At the end of a drone's front arm we need a housing that joins arm, motor, lamp and antenna. Datum: the rotor's centre; z up along its axis, x outboard.

- Motor, hanging below: flange 79.8 mm across, top at z 8.5, four M4 threads on a 62 mm circle at 65, 115, 245 and 295° from x. Its upper bearing, 19 mm, must be free to move up slightly. A shaft cap and screw reach z 12.7. Three 3.2 mm wires rise at x 27.
- Arm: carbon tube, 28 mm outside, axis 32 mm above the datum, falling 5° outboard; it ends at x -12.
- Lamp: a 30 x 16 x 1 mm board upright behind a 28 x 11 x 2 mm lens with round ends, looking outboard at z 29.
- Antenna cap: 24.6 mm across, with a 19.4 mm spigot 5 mm long, at x 28, z 57.

All leads go inboard through the tube. Thrust is 78 N, torque 2.5 N m. Rain and spray. 200 a year.

Wires have to get from motor, lamp and antenna into the tube inside a closed shape. That calls for cavities no simple mould could release, so I print it in PA12 and paint it.

A disc 3.5 mm thick carries the motor, with a skirt round its flange against spray. The screws tighten on 3 mm steel sleeves in 6.2 mm holes, because nylon would creep under their heads. A recess, 21 mm across and 1 mm deep, frees the upper bearing.

The tube is bonded over 38 mm, in a neck with about 2.9 mm of wall behind the mouth's chamfer. Thrust acts only 31 mm from the bond's middle, which makes 2.4 N m; the motor's torque adds 2.5 N m at right angles, so the bond sees 3.5 N m. Two blind rivets back up the glue.

A tapering column with 2.5 mm walls rises outboard to the antenna cap. Rails inside it hold the lamp's board, and the lens is bedded on a flat 1.2 mm ledge. The wires come up through a slot of 18 by 9 mm.

The leads cross a cavity right over the shaft. With an open hole there, a slack lead could sag on to the spinning screw, only about 1 mm below the cavity's sloping floor. So the 18 mm hole ends at z 14, 1.3 mm above the screw, and the floor over it is raised to z 15.5, which makes a roof 1.5 mm thick.

The part in build123d (millimetres):

```python
"""Front pod."""

from math import atan2, cos, radians, sin, tan
from build123d import *

SIDES = (-1, 1)  # left, right
CUT = Mode.SUBTRACT
FRONT_U = -168
REAR_U = 120
LAMP_BOARD = (30, 16, 1)
ARMS = {"front": dict(rotor=(-348, 444, 222), sweep=-23, droop=7, length=388, cant=5.5, rake=5, roll=18, shoulder=46, bolts=(FRONT_U, 15, 37)),
        "rear": dict(rotor=(348, 367, 250), sweep=29.5, droop=6, length=329, cant=4.5, rake=7, roll=-14, shoulder=54, bolts=(REAR_U, 108, 132))}
ARM_D, TUBE_WALL, GLUE = 28, 1, 0.1
ARM_RISE = 32
TUBE_SHORT = 12
POD_D, POD_Z, POD_WALL, SKIRT_Z, SOCKET_X, WIRE_SLOT_X = 84, (8.5, 12), 2.5, 1.5, -50, 27
NECK_ROOT = ((SOCKET_X, 34, 17, 17, 16), (-39, 34.4, 17.3, 17.2, 15.5), (-30, 34.4, 21, 17.2, 14), (-22, 34.4, 30, 17.2, 12), (-12, 35, 32, 17.2, 12))  # x, width, below, above, corner
NECK = {"front": (*NECK_ROOT, (8, 31, 30, 16.5, 10), (24, 23, 28, 14, 9)), "rear": (*NECK_ROOT, (8, 35, 31, 17.2, 12), (18, 33, 30, 17.2, 12))}
COLUMN = {"front": ((25, 11, 16.5), (28, 57, 12.3)), "rear": ((19.5, 11, 22), (19.5, 58, 21.2))}  # x, z and radius at the foot and the top
LENS, LENS_X, LENS_Z, LAMP_X = (11, 28, 2), 38.6, 29, 33.5
LENS_LEDGE = 1.2  # the wall that the lens is bedded on
BASE_D = 79.8
BEARING = (10, 19, 5)
BEARING_ROOM = (BEARING[1] + 2, 1)  # a recess in the pod leaves the upper one free to slide: diameter, depth
SHAFT_ROOM, SHAFT_ROOF = (18, 14), 1.5  # a blind hole over the shaft's screw: diameter, top; its roof keeps the leads off
MOTOR_PCD, MOTOR_SCREWS, MOTOR_SLEEVE_D, MOTOR_SLEEVE_L = 62, (65, 115, 245, 295), 6, 3  # the screws tighten on sleeves in the pod
X_AXIS, Y_AXIS, Z_AXIS = Vector(1, 0, 0), Vector(0, 1, 0), Vector(0, 0, 1)
SIDE = Plane(origin=(0, 0, 0), x_dir=X_AXIS, z_dir=-Y_AXIS)  # sketches in x and z; the normal points to the left


def facing(point, up, x=None):
    return Location(Plane(origin=point, z_dir=up, x_dir=x))


def between(line, first):
    """The second coordinate of a straight line at a value of its first."""
    (a, b), (c, d) = line
    return b + (first - a) * (d - b) / (c - a)


def eased(rows, count):
    """That many rows at even steps of their first value, on smooth curves that pass through the given rows and never overshoot."""
    rates = [[(v - u) / (b[0] - a[0]) for u, v in zip(a, b)] for a, b in zip(rows, rows[1:])]
    slopes = [rates[0], *([2 * p * q / (p + q) if p * q > 0 else 0 for p, q in zip(a, b)] for a, b in zip(rates, rates[1:])), rates[-1]]
    for i in range(count):
        x = between(((0, rows[0][0]), (count - 1, rows[-1][0])), i)
        k = sum(x > row[0] for row in rows[1:-1])
        h = rows[k + 1][0] - rows[k][0]
        t = (x - rows[k][0]) / h
        yield [a + (b - a) * t * t * (3 - 2 * t) + h * t * (1 - t) * (p * (1 - t) - q * t)
               for a, b, p, q in zip(rows[k], rows[k + 1], slopes[k], slopes[k + 1])]


def polar(r, angle):
    return r * cos(radians(angle)), r * sin(radians(angle))


def tube_frame(end):
    """The arm's axis within its pod."""
    return Pos(0, 0, ARM_RISE) * Rot(0, ARMS[end]["rake"], 0)


def outline(points, r=0.0, grow=0.0):
    """A polygon in the xy plane, grown by that much, with rounded corners; a point may bring its own radius."""
    ring = lambda items: zip((items[-1], *items), items, (*items[1:], items[0]))
    points = list(points) if sum(a[0] * b[1] - b[0] * a[1] for _, a, b in ring(points)) > 0 else list(points)[::-1]
    corners, edges, ends = [], [], []
    for before, here, after in ring(points):
        m, n = (Vector(q[1] - p[1], p[0] - q[0]).normalized() for p, q in ((before, here), (here, after)))
        half = atan2(abs(m.cross(n).Z), m.dot(n)) / 2
        corners.append((Vector(here[:2]) + (m + n) * (grow / (1 + m.dot(n))), (here[2] if len(here) > 2 else r) * tan(half), half))
    for (a, run_a, _), (p, run, half), (b, run_b, _) in ring(corners):
        run *= min(1, *(0.999 * (q - p).length / (run + other + 1e-9) for q, other in ((a, run_a), (b, run_b))))
        start, end = (p + (q - p).normalized() * run for q in (a, b))
        if run > 1e-4:
            edges.append(Edge.make_three_point_arc(start, p + (start + end - p * 2).normalized() * (run * tan(half / 2)), end))
        ends.append((start, end) if run > 1e-4 else (p, p))
    edges += [Edge.make_line(a[1], b[0]) for _, a, b in ring(ends)]
    return Face(Wire(edges))


def oblong(length, width, r=0.0, x=0.0, y=0.0):
    return outline([(x + a * length / 2, y + b * width / 2) for a, b in ((-1, -1), (1, -1), (1, 1), (-1, 1))], r)


def slot(length, width):
    with BuildSketch(mode=Mode.PRIVATE) as sketch:
        SlotOverall(length, width)
    return sketch.face()


def disc(d, x=0.0, y=0.0):
    return Face(Wire.make_circle(d / 2, Plane((x, y, 0))))


def prism(face, low, high, at=Plane.XY, mode=Mode.ADD):
    """The sketch, laid in that plane or place (or in each of a list) and extruded from low to high along its normal."""
    faces = [f if f.normal_at().Z > 0 else -f for f in (face if isinstance(face, list) else [face])]
    return extrude([place * Pos(0, 0, low) * f for place in places(at) for f in faces], high - low, clean=False, mode=mode)


def places(at):
    return [p.location if isinstance(p, Plane) else p for p in (at if isinstance(at, list) else [at])]


def block(x0, x1, y0, y1, z0, z1, mode=Mode.ADD, r=0.0, at=Plane.XY):
    return prism(oblong(abs(x1 - x0), abs(y1 - y0), r, (x0 + x1) / 2, (y0 + y1) / 2), z0, z1, at, mode)


def post(d, low, high, at=Plane.XY, mode=Mode.ADD):
    return prism(disc(d), low, high, at, mode)


def turned(profile, at=Plane.XY, mode=Mode.ADD):
    """A sketch of (radius, z) points, revolved about that place's z."""
    solid = revolve(SIDE.location * outline(profile), Axis.Z, clean=False, mode=Mode.PRIVATE)
    return add([place * solid for place in places(at)], clean=False, mode=mode)


def counterbore(d, head, depth, at, length=8):
    """A screw's hole down from that place, with a recess for its head."""
    return turned([(0, -length), (d / 2, -length), (d / 2, -depth), (head / 2, -depth), (head / 2, 1), (0, 1)], at, CUT)


def on_side(u, w, y, side):
    """A place on either side, at a distance y from the middle, looking out."""
    return facing((u, side * y, w), (0, side, 0), X_AXIS)


ALONG_X = facing((0, 0, 0), X_AXIS, Y_AXIS)  # sketches in y and z


def neck_section(end, x, width, below, above, r):
    return tube_frame(end) * ALONG_X * Pos(0, 0, x) * oblong(width, below + above, r, 0, (above - below) / 2)


def column_sections(end, inset=0.0):
    return [Pos(x, 0, z) * disc(2 * (r - inset)) for x, z, r in COLUMN[end]]


def pod_room(end):
    """What is hollow in a pod: the column with rails for the lamp board and a flat behind the lens, the neck, the tube's socket and the motor's wire ways."""
    seat = ARM_D / 2 + GLUE
    with BuildPart() as room:
        loft(column_sections(end, POD_WALL), ruled=True)
        prism([oblong(4.2, 14, 0, LAMP_X + 0.5, s * (LAMP_BOARD[1] / 2 + 5.5)) for s in SIDES], 0, LENS_Z + 11, mode=CUT)
        block(LENS_X - LENS_LEDGE, POD_D / 2, -POD_D / 2, POD_D / 2, 0, LENS_Z + LENS[1] / 2 + 2, CUT)
        prism(oblong(LAMP_BOARD[0] + 20, LAMP_BOARD[1] + 0.3, 0, 10), 0, LAMP_BOARD[2] + 0.2, LAMP_AT)
        loft([neck_section(end, x + POD_WALL * k, width - 2 * POD_WALL, ARM_RISE - 14, above - POD_WALL, r - POD_WALL)
              for (x, width, _, above, r), k in zip(NECK[end][4::2], (1, -1))], ruled=True)
        turned([(0, SOCKET_X - 2), (seat + 0.6, SOCKET_X - 2), (seat + 0.6, SOCKET_X), (seat, SOCKET_X + 0.6), (seat, -TUBE_SHORT),
                (seat - 3, -TUBE_SHORT), (seat - 3, -4), (0, -4)], tube_frame(end) * ALONG_X)
        block(-20, SHAFT_ROOM[0] / 2 + 3, -20, 20, 0, SHAFT_ROOM[1] + SHAFT_ROOF, CUT)  # the floor is raised over the shaft
        post(SHAFT_ROOM[0], POD_Z[0] - 1, SHAFT_ROOM[1])
        prism(Pos(WIRE_SLOT_X, 0) * Rot(0, 0, 90) * slot(18, 9), POD_Z[0] - 1, 17)
        post(BEARING_ROOM[0], POD_Z[0] - 1, POD_Z[0] + BEARING_ROOM[1])
    return room.part


def motor_screws():
    return [polar(MOTOR_PCD / 2, a) for a in MOTOR_SCREWS]


LENS_AT = facing((LENS_X, 0, LENS_Z), X_AXIS, Z_AXIS)
LAMP_AT = facing((LAMP_X, 0, LENS_Z), X_AXIS, Z_AXIS)
RIVET_X, RIVET_GRIP = -42, 4
RIVET_SEAT = ARM_D / 2 - TUBE_WALL - 0.3 + RIVET_GRIP
end = "front"

with BuildPart() as pod:
    turned([(0, POD_Z[0]), (BASE_D / 2 + 0.15, POD_Z[0]), (BASE_D / 2 + 0.15, SKIRT_Z), (POD_D / 2, SKIRT_Z),
            (POD_D / 2, POD_Z[1], 2.5), (0, POD_Z[1])])
    counterbore(MOTOR_SLEEVE_D + 0.2, 8.4, POD_Z[1] - POD_Z[0] - MOTOR_SLEEVE_L, [Pos(x, y, POD_Z[1]) for x, y in motor_screws()], 4)
    loft(column_sections(end), ruled=True)
    lens = Solid.extrude(LENS_AT * slot(LENS[1] + 0.3, LENS[0] + 0.3),
                         (6, 0, 0)), Solid.extrude(LENS_AT * slot(LENS[1] - 3, LENS[0] - 3), (-3.2, 0, 0))
    add(lens, mode=CUT)
    neck = loft([neck_section(end, *row) for row in eased(NECK[end], 12)], mode=Mode.PRIVATE)
    add(neck.split(Plane.XY.offset(POD_Z[0] + 1), Keep.TOP))
    add(pod_room(end), mode=CUT)
    turned([(0, 0), (1.55, 0), (1.55, RIVET_SEAT), (3.3, RIVET_SEAT), (3.3, 20), (0, 20)],
           [tube_frame(end) * on_side(RIVET_X, 0, 0, s) for s in SIDES], CUT)

result = pod.part
```
